Two nested compression springs store the energy that closes a circuit breaker. Their upper end needs an abutment between the mechanism's two steel side plates. These are 3.04 mm thick, and their inner faces are 63.92 mm apart.

Take the springs' vertical axis, midway between the plates, as the datum. Each plate has a window 14 mm wide, centred on that axis, for whatever reaches into it; the window's height will follow your part. The outer spring, 34.5 mm in diameter and of 4.2 mm wire, presses directly on the underside. The inner one stands on the collar of a guide rod, whose 10.05 mm shank is pressed into the abutment from below. The rod must hang square, because the springs' lower cap slides on it.

The thrust is upward, 433 N at rest and 964 N when charged, and changes with every operation. Yearly need: 10,000. The place is dry and indoors.

A flat beam with a tab at each end is enough. The springs push it upward into the windows, so it needs no screws. I blank it from 6.35 mm S355 and plate it with zinc.

Between the plates it is 63.92 mm long and 34 mm wide, so the outer spring's coil finds a seat nearly all round. The tabs are 14.04 mm wide, a light press fit in the windows, and end flush with the plates' outer faces. Blanking leaves a tapered edge on plate this thick and can't hold a fit of 0.04 mm, so I have the tabs' flanks milled to width afterwards.

The hole for the guide weakens the middle. Taking the whole thrust there, on a span of 67 mm, the moment is 964 × 67 / 4 = 16.1 N·m. The section left is (34 − 10) × 6.35² / 6 = 161 mm³, which gives 100 MPa, well under the steel's yield of about 355 MPa.

The thickness also gives the guide's shank a seat 6.35 mm long. I have this hole reamed to 10 mm after blanking, so that the rod is gripped over the whole length and hangs square.

The part in OpenSCAD (millimetres):

```openscad
// Spring bridge. Takes the closing spring's thrust; a tab at each end stands in a side plate.

$fn = 96;

SHEET = 3.04;
THICK = 6.35;
TIGHT = 0.02;
PITCH = 70;
PLATE_OUT = PITCH / 2;
PLATE_IN = PLATE_OUT - SHEET;
LEAD_IN = 0.5;
BRIDGE_TAB = 14;
SEAT_D = 34;
GUIDE_D = 10;

module rounded_rectangle(width, height, radius) {
    offset(r = radius)
        square([width - 2 * radius, height - 2 * radius], center = true);
}

module bridge() {
    linear_extrude(height = THICK)
        difference() {
            union() {
                rounded_rectangle(2 * PLATE_IN, SEAT_D, 3);
                rounded_rectangle(2 * PLATE_OUT, BRIDGE_TAB + 2 * TIGHT, LEAD_IN);
            }
            circle(d = GUIDE_D);
        }
}

bridge();
```
